Four electric leads run into a thin steel tube that turns with a robot's forearm. This part carries the tube's rear end and anchors the leads where they enter. The datum is the tube's axis on the outer face of a fixed 1.9 mm steel sheet, z away from the forearm.

- Tube: 17.46 mm outside, 16.06 mm inside, ending at z 1.6. It turns ±270° at up to 370°/s.
- Sheet: a 20 mm hole on the axis, and M3 threads 16 mm above and below it.
- A pulley turns 2 mm behind the sheet, so nothing may reach it.
- Leads of 5 and 6 mm are held in a rubber plug, 17.96 mm across and 3.5 mm long, which must not turn.
- The leads must not rub on the tube's turning edge.
- Load: the leads' twist and pull, a few newtons. No lubrication, some dust.
- Make 1,500 a year.

The tube's surface moves at only π × 17.46 × 370 / 360 = 56 mm/s, so a plain bearing is enough. Acetal runs dry on steel and turns cleanly from rod, which needs no mould.

One piece does three jobs along its bore. The first stretch, 17.56 mm wide, carries the tube with 0.1 mm of play. Next comes a lip of 15.2 mm bore, 1 mm behind the tube's end. It is 0.4 mm smaller in radius than the tube's inside, so the leads lie on the fixed lip and not on the moving edge. The last 3.5 mm squeezes the rubber plug by 0.4 mm.

A 20 mm pilot centres the part in the sheet. A 40 mm flange, 3 mm thick, takes the leads' twist through two M3 × 5 screws. Their tips pass the sheet by 0.1 mm and leave 1.9 mm to the pulley; an M3 × 8 would strike it.

The part in CadQuery (millimetres):

```python
"""Guard bearing."""

import cadquery as cq

CLEARANCE = {3: 3.4, 4: 4.5, 5: 5.5, 6: 6.6, 8: 9, 10: 11, 12: 13.5, 16: 18}
PLAY = 0.04  # off the diameter of every pilot and spigot
RUN = 0.1  # added to the tube's diameter for the bore in which it turns

GUARD_D = 17.462
SHIELD_T = 1.9
GUARD_BEARING, LEAD_GRIP_T = (20, 24, 8.5), 3.5  # its pilot, its body's diameter and height
GUARD_FLANGE = (40, 3)  # diameter and thickness; screwed to the steel sheet, it takes the leads' twist and pull
GUARD_LIP = (15.2, 2.6, GUARD_BEARING[2] - LEAD_GRIP_T)  # in it, a lip 1 behind the tube's end keeps the leads off that turning edge: bore, from, to

pilot, outside, height = GUARD_BEARING
flange, flange_t = GUARD_FLANGE
lip, lip_from, lip_to = GUARD_LIP
bore = (GUARD_D + RUN) / 2
pilot_r = (pilot - PLAY) / 2
c = 0.4  # chamfer of the square outside corners

# Half section as (radius, height)
outline = [
    (bore, -SHIELD_T + c), (bore + c, -SHIELD_T),
    (pilot_r - c, -SHIELD_T), (pilot_r, -SHIELD_T + c),
    (pilot_r, 0),
    (flange / 2 - c, 0), (flange / 2, c),
    (flange / 2, flange_t - c), (flange / 2 - c, flange_t),
    (outside / 2, flange_t),
    (outside / 2, height - c), (outside / 2 - c, height),
    (bore + c, height), (bore, height - c),
    (bore, lip_to),
    (lip / 2 + c, lip_to), (lip / 2, lip_to - c),
    (lip / 2, lip_from + c), (lip / 2 + c, lip_from),
    (bore, lip_from),
]

body = cq.Workplane("XZ").polyline(outline).close().revolve(360, (0, 0), (0, 1))

# Clearance holes
holes = (
    cq.Workplane("XY")
    .pushPoints([(0, 16), (0, -16)])
    .circle(CLEARANCE[3] / 2)
    .extrude(flange_t)
)

result = body.cut(holes)
```
